When a hoist's rope goes slack it can climb out of its sheave. Design the two identical guards that prevent it.

Datum: the sheave's axis. The sheave is 120 mm across its rim and the rope is 5 mm thick. It wraps the quarter from straight ahead (0°) to the top (90°). Two M5 bolts cross over it, parallel to the axis, 66 mm from it, at 35° and 62°. They run between two painted steel plates whose inner faces are 54 mm apart. Welding and paint can draw these together by up to about 1 mm. The guards sit on the bolts, and the bolts' nuts are not tightened hard.

A slack rope only brushes them, but it does so while running, at up to 0.5 m/s. The place is dusty and hard to repaint. We need 400 a year.

A rope that runs past should roll on its guard, not saw at it, so each guard is a loose tube that turns on its bolt.

Stock stainless tube, 7.94 mm outside with a 1.2 mm wall, has a 5.5 mm bore and turns freely on M5. At 66 mm from the axis its near side stands 2 mm off the sheave's rim. The 5 mm rope cannot pass that gap, and the tube does not rub on the sheave.

The length is 52.5 mm, 1.5 mm less than the nominal room. That leaves play even after the plates have drawn together by 1 mm, so the tube does not jam.

Type 304 needs no coating, which a running rope would soon wear off. The only work is sawing to length.

The part in FreeCAD (millimetres):

```python
"""Guard tube, about its own axis, not the sheave's; the origin is at the middle of its length."""

import FreeCAD as App
import Part
from FreeCAD import Vector

T5 = 4.76
BEAM = (63.5, 76.2, 4.76, 9.5)
HEAD_ROOM = BEAM[0] - 2 * T5
GUARD_TUBE = (7.938, 1.2)
GUARD_PLAY = 1.5  # for saw, weld pull and paint; the tubes turn on their bolts, whose self-locking nuts are only run up
GUARD_TUBE_L = round(HEAD_ROOM - GUARD_PLAY, 1)

d, wall = GUARD_TUBE
base = Vector(0, 0, -GUARD_TUBE_L / 2)
tube = Part.makeCylinder(d / 2, GUARD_TUBE_L, base)
tube = tube.cut(Part.makeCylinder(d / 2 - wall, GUARD_TUBE_L, base))

result = tube
Part.show(result)
```
